Each of the two pumps on a drone's spray tank needs a port that carries it and seals its inlet. The tank is HDPE with a 3 mm wall and a 24 mm hole; measure outward from the wall's outer face. The pump's seating face lies at 14 mm. Its inlet spigot, 21.6 mm across, reaches back to 7 mm and carries an O-ring of 21.5 x 2 mm. Four M3 screws on a radius of 28 mm hold the pump, and their tips come to 5.5 mm. From inside the tank a strainer sleeve, about 18.5 mm across, pushes in by hand; its springy bead of 19.7 mm should click at 6 mm. The pump reaches out to 108 mm and shakes in flight. Pesticides touch all inner faces. The line takes 40,000 a year.

A joint that stays tight in pesticide without another seal is a weld, and only the tank's own plastic welds to it. So the flange is moulded in HDPE. A 42 mm disc with four ears gives the welding face, and a 23.7 mm spigot centres it in the tank's hole.

HDPE creeps under a screw thread. The four posts, 7.8 mm across, therefore have 4.04 mm holes for brass inserts. The holes end 4.5 mm from the wall, 1 mm beyond the screws' tips.

The neck's 25 mm bore leaves about 1.7 mm round the pump's spigot, which squeezes the 2 mm O-ring by some 15%. A lead-in 1.2 mm long and 0.4 mm deep keeps the mouth from cutting it.

Deeper in, the bore narrows to 18.9 mm. The strainer's bead passes this and springs out behind the step at 5.5 mm, so it clicks in and still pulls out by hand.

The part in build123d (millimetres):

```python
"""Pump flange."""

import math
from build123d import *

DRAFT = 1
TANK_WALL = 3
PUMP_SCREW_R = 28
PORT_D = 24
PUMP_HEAD_Z = 14
LEAD_IN, LEAD_IN_STEP = 1.2, 0.4  # of the O-ring's bore: 15 to 20 degrees, ISO 3601-2


def corner_arcs(points, z=0):
    """Start, middle and end of the arc at each corner (x, y, radius) of a polygon."""
    spots, arcs = [Vector(p[0], p[1], z) for p in points], []
    for k, (p, b) in enumerate(zip(points, spots)):
        u, v = (spots[k - 1] - b).normalized(), (spots[(k + 1) % len(spots)] - b).normalized()
        r, half = p[2] if len(p) > 2 else 0, math.radians(u.get_angle(v)) / 2
        arcs.append((b + u * (r / math.tan(half)), b + (u + v).normalized() * (r / math.sin(half) - r), b + v * (r / math.tan(half))) if r else (b, b, b))
    return arcs


def outline(points, z=0):
    """The sketch of a polygon with corners (x, y) or (x, y, radius)."""
    arcs, edges = corner_arcs(points[::winding(points)], z), []
    for (a, m, b), following in zip(arcs, arcs[1:] + arcs[:1]):
        if (b - a).length > 1e-6:
            edges.append(Edge.make_three_point_arc(a, m, b))
        if (following[0] - b).length > 1e-6:
            edges.append(Edge.make_line(b, following[0]))
    return Face(Wire(edges))


def winding(points):
    return 1 if sum(a[0] * b[1] - a[1] * b[0] for a, b in zip(points, points[1:] + points[:1])) > 0 else -1


def inset(points, by):
    """The polygon with every side moved inward."""
    spots, turn, moved = [Vector(*p[:2]) for p in points], winding(points), []
    for k, (p, b) in enumerate(zip(points, spots)):
        u, v = (b - spots[k - 1]).normalized(), (spots[(k + 1) % len(spots)] - b).normalized()
        q = b + Vector(-u.Y - v.Y, u.X + v.X) * (turn * by / (1 + u.dot(v)))
        moved.append((q.X, q.Y, max(p[2] - math.copysign(1, u.cross(v).Z) * turn * by, 0.3) if len(p) > 2 and p[2] else 0))
    return moved


def circle_of(r, angles):
    return [(r * math.cos(math.radians(a)), r * math.sin(math.radians(a))) for a in angles]


def tan(degrees):
    return math.tan(math.radians(degrees))


def slab(points, z0, z1, draft=0):
    """An outline extruded from z0 to z1, narrowing by the draft."""
    if draft:
        return Solid.make_loft([outline(points, z0).outer_wire(), outline(inset(points, abs(z1 - z0) * tan(draft)), z1).outer_wire()], ruled=True)
    return Solid.extrude(outline(points, z0), (0, 0, z1 - z0))


def spun(profile):
    """A profile of (r, z) or (r, z, radius), revolved about z."""
    return Solid.revolve(Plane.XZ * outline(profile), 360, Axis.Z)


def post(d, z0, z1, draft=0):
    return spun([(0, z0), (d / 2, z0), (d / 2 - abs(z1 - z0) * tan(draft), z1), (0, z1)])


def posts(spots, d, z0, z1, draft=0):
    return [Pos(x, y) * post(d, z0, z1, draft) for x, y in spots]


def around(count, solid, start=0):
    return [Rot(0, 0, start + k * 360 / count) * solid for k in range(count)]


def cut(solids):
    add(solids, mode=Mode.SUBTRACT)


CROSS = (0, 90, 180, 270)


def closed(profile):
    """A wall's profile, closed on the axis."""
    return [(0, profile[0][1]), *profile, (0, profile[-1][1])]


PUMP_SCREWS = circle_of(PUMP_SCREW_R, CROSS)


def lugs(z0, z1):
    """The four ears of a pump part."""
    return around(4, slab([(12, -4), (PUMP_SCREW_R + 4, -4, 3.9), (PUMP_SCREW_R + 4, 4, 3.9), (12, 4)], z0, z1, DRAFT))


with BuildPart() as flange:
    add([post(42, 0, 3, DRAFT), *lugs(0, 3), post(29, 3, PUMP_HEAD_Z, DRAFT), post(PORT_D - 0.3, 0, -TANK_WALL, 2), *posts(PUMP_SCREWS, 7.8, 3, PUMP_HEAD_Z, DRAFT)])
    cut(spun(closed([(9.3, -TANK_WALL), (9.45, 5.5), (10.9, 5.5), (11, 11), (12.45, 11), (12.5, PUMP_HEAD_Z - LEAD_IN), (12.5 + LEAD_IN_STEP, PUMP_HEAD_Z)])))
    cut(posts(PUMP_SCREWS, 4.04, PUMP_HEAD_Z, 4.5, 0.5))

result = flange.part
```
